Where a coil's copper tail is brazed to its lead, the joint is bare. Design its insulation.

- Datum: the tail's tip is z = 0, with the lead's axis upward.
- The tail is 2.5 x 4 and upright from z = -15 to 0. The lead's strands lie round it from z = -10. Above z = 0 the lead has its own paper, 6.1 across.
- The next joint stands 12 to the side, with up to 1 kV between them. Keep 2.5 of oil between the finished joints.
- The coil's face is 16 from the axis.
- It is made by hand in place, after brazing, then dried at 120 °C and kept in hot mineral oil for life.
- 9000 a year.

The insulation has to go on after the heat, round an uneven joint, and let oil soak in. Crepe paper tape does all three: it stretches over the step from tail to lead, and it stands the drying and the oil.

It is wound half-lapped to a build of 1.5 over lead and strands, which makes the joint 9.1 across. On the bare tail below them, from z = -15 to -10, more turns fill it out to the same 9.1: 2.55 of paper on the tail's narrow sides, and 3.3 on its wide ones. That leaves 2.9 of oil to the next one, above the 2.5 asked. A thicker build of 2 would leave only 1.9.

The length is 25. It starts at the foot of the tail's upright end, at z = -15, so all the brazed copper is covered. It then runs 10 up over the lead's own paper. That overlap closes the seam where the two insulations meet, which would otherwise be a short open path to the copper.

The model, in OpenSCAD:

```openscad
// Tap wrap.

$fn = 96;

EDGE = 0.5;
GLUE_GAP = 0.05;
TAP_LEAD_D = 6.1;
TAIL_W = 4;  // no wider than a turn
TAIL_T = 2.5;
TAIL_END = 15;  // a tail's upright end
JOINT_LAP = 10;  // the strands' lap on it
JOINT_OVER = 10;  // the tape's lap on the lead's paper
JOINT_PAPER = 1.5;  // its build over lead and strands
eps = 0.01;

module pin(d, length, edge = 0) {
    r = d / 2;
    rotate_extrude()
        polygon([
            [0, 0],
            [r - edge, 0],
            [r, edge],
            [r, length - edge],
            [r - edge, length],
            [0, length]
        ]);
}

// For a lead and its strands, which lie on the tail up to its tip on z = 0.
module joint_room(d) {
    translate([0, 0, -JOINT_LAP])
        cylinder(r = d / 2 + GLUE_GAP, h = JOINT_LAP + JOINT_OVER + eps);
}

d = TAP_LEAD_D;

difference() {
    translate([0, 0, -TAIL_END])
        pin(d + 2 * JOINT_PAPER, TAIL_END + JOINT_OVER, EDGE);
    joint_room(d);
    translate([-TAIL_T / 2, -TAIL_W / 2, -TAIL_END - eps])
        cube([TAIL_T, TAIL_W, TAIL_END + eps]);
}
```
